- Sits inside the hand nut that clamps a robot's welding torch. It passes the clamping force on, and keeps live metal off dead metal.
- Datum: the torch's contact face; z points to the nozzle.
- Live: a brass collar, 21.8 mm across, z = 0 to 7.
- Dead: a steel ferrule, 27.8 mm across with an 18.1 mm bore, pushes from z = 9 toward the collar. The nut's bore round both is 28.4 mm.
- An insulated neck, 15 mm across, passes through the middle.
- An insulating liner in the sensor above ends at z = 1 and mustn't be squeezed.
- Welding voltage about 36 V; the neck gets hot.
- Taken apart whenever a fitter changes the neck.

The bush has to insulate under pressure, next to a hot neck. Phenolic laminate does both: it doesn't soften like a thermoplastic, and it turns cleanly from rod.

Its form is a cup. The 2 mm floor fills the gap between collar and ferrule and takes the clamping force on a ring from 18.1 to 21.8 mm, about 116 mm², so each kilonewton gives 9 MPa. The 2.9 mm wall stands round the collar and keeps it off the nut.

The outside is 27.8 mm, the same as the ferrule, and slides into the nut with 0.3 mm all round. The 15.2 mm hole lets the insulated neck through.

The rim stops at z = 1.5, 0.5 mm short of the sensor's liner. The nut therefore presses the collar on its contact face, where the current passes, and not plastic on plastic.

CAD program (CadQuery, mm):

```python
"""Nut bush, drawn where it sits on the robot: the contact face is at z = -209, and the nozzle lies toward -z."""

import cadquery as cq

CONTACT_FACE = -209
NECK_D = 14
NECK_SLEEVE = 0.5
COLLAR_R = 11
COLLAR_END = CONTACT_FACE - 7
BUSH_SEAT = CONTACT_FACE - 9
BUSH_TOP = CONTACT_FACE - 1.5
BUSH_RIM, BUSH_BORE = 13.9, NECK_D / 2 + NECK_SLEEVE + 0.1

result = (
    cq.Workplane("XY", origin=(0, 0, BUSH_SEAT))
    .circle(BUSH_RIM)
    .circle(BUSH_BORE)
    .extrude(BUSH_TOP - BUSH_SEAT)
    .cut(
        cq.Workplane("XY", origin=(0, 0, COLLAR_END))
        .circle(COLLAR_R)
        .extrude(BUSH_TOP - COLLAR_END)
    )
)
```
